Two arms, one at each side, join the pressing bar of a bag sealer to its pivot shaft. All sizes are from the shaft's axis with the jaw shut.

The shaft is 10 mm. The bar's rear face is 125.8 mm in front, and at its ends offers solid steel only from 50.5 to 60.5 mm above the axis. On the right side a 4 mm spring pin, 7 mm behind and 23 mm below the axis, drives the shaft; pulling the bar up with 60 N puts 7.7 Nm through it. Between the bush's flange and the drive lever there is 3.5 mm for the arm's thickness. A 2 mm heater lead leaves the table's side 43 mm in front and 8 mm above the axis, and must be held on the arm by a knot on its way to the bar. The yearly need is 4,000, both sides counted.

With 3.5 mm of room the arm has to be a plain plate, so I laser it from 3.04 mm S235. A 12.7 mm wide strip gives 3.04 x 12.7²/6 = 82 mm³, and 7.7 Nm makes 95 MPa, well below yield. That takes the full width right down to the eye, so the strip starts 6 mm up from the axis, where the eye is still 13.4 mm across. Started 8 mm up, it would meet the eye where that is only 8.25 mm across, and the sharp notch on each side would leave 3.04 x 8.25²/6 = 34.5 mm³ and 223 MPa, barely under the yield of 235 MPa.

A straight arm from shaft to bar would run within a few millimetres of the lead's exit and leave the lead no room to bend upwards. This one climbs 46.5 mm first, leaning 17 degrees forwards, then runs on to the bar at a 4 degree rise. Its tip is cut upright to butt on the bar's rear face for welding.

The eye is 18 mm across round a 10.3 mm bore; the play leaves room for powder. Below it a tail carries the pin's hole, 24 mm from the axis. That hole is drilled in a jig, because the pin must match the lever's. The left arm doesn't need the tail, but one shape for both sides saves a second part.

A 4 mm hole along the upper run takes the knotted lead.

The part in CadQuery (millimetres):

```python
"""Arm."""

from math import cos, radians, sin
import cadquery as cq

PAD_Y = -90
PIVOT_Y = 39
ARM_T, ARM_WIDTH, ARM_UPRIGHT, ARM_LEAN, ARM_RISE, ARM_R = 3.04, 12.7, 46.5, 17, 4, 19
LEAD_HOLE, LEAD_HOLE_AT = 4, 46
ARM_EYE = 18
STRIP_START = 6  # above the bore, where the eye is still wider than the strip
EYE_PLAY = 0.3
TAIL_LENGTH = 24
PIN_D = 4
SHAFT_D = 10
BAR_T = 6.35
REACH = PIVOT_Y - PAD_Y

ALONG_UPRIGHT = cq.Vector(-sin(radians(ARM_LEAN)), cos(radians(ARM_LEAN)))
KNEE = ALONG_UPRIGHT * ARM_UPRIGHT
ALONG_ARM = cq.Vector(-cos(radians(ARM_RISE)), sin(radians(ARM_RISE)))
LEAD_EYE = KNEE + ALONG_ARM * LEAD_HOLE_AT
TAIL = ALONG_UPRIGHT * -TAIL_LENGTH


def at_tip(point):
    """Where the arm's edge through point meets the bar."""
    return point + ALONG_ARM * ((BAR_T / 2 - REACH - point.x) / ALONG_ARM.x)


def bent_strip():
    """The upright and the arm, with the knee rounded about one centre."""
    start = ALONG_UPRIGHT * STRIP_START
    side = cq.Vector(-ALONG_UPRIGHT.y, ALONG_UPRIGHT.x) * (ARM_WIDTH / 2)
    corner = (ALONG_ARM - ALONG_UPRIGHT) * (
        ARM_WIDTH / 2 / cos(radians(ARM_LEAN + ARM_RISE))
    )
    inner, outer = KNEE + corner, KNEE - corner
    points = [
        start + side,
        inner,
        at_tip(inner),  # the tip butts on the bar
        at_tip(outer),
        outer,
        start - side,
    ]
    return (
        cq.Workplane("YZ")
        .polyline([(p.x, p.y) for p in points])
        .close()
        .extrude(ARM_T)
        .edges(cq.selectors.NearestToPointSelector((ARM_T / 2, inner.x, inner.y)))
        .fillet(ARM_R - ARM_WIDTH / 2)
        .edges(cq.selectors.NearestToPointSelector((ARM_T / 2, outer.x, outer.y)))
        .fillet(ARM_R + ARM_WIDTH / 2)
    )


# The eye on the shaft, and the tail below it that takes the drive pin.
eye = cq.Workplane("YZ").circle(ARM_EYE / 2).extrude(ARM_T)
tail = (
    cq.Workplane("YZ")
    .center(TAIL.x / 2, TAIL.y / 2)
    .slot2D(TAIL_LENGTH + ARM_WIDTH, ARM_WIDTH, 90 + ARM_LEAN)
    .extrude(ARM_T)
)

holes = (
    cq.Workplane("YZ")
    .circle((SHAFT_D + EYE_PLAY) / 2)
    .moveTo(LEAD_EYE.x, LEAD_EYE.y)
    .circle(LEAD_HOLE / 2)
    .moveTo(TAIL.x, TAIL.y)
    .circle(PIN_D / 2)  # H12, for a spring pin ISO 8752
    .extrude(ARM_T)
)

result = bent_strip().union(eye).union(tail).cut(holes)
```
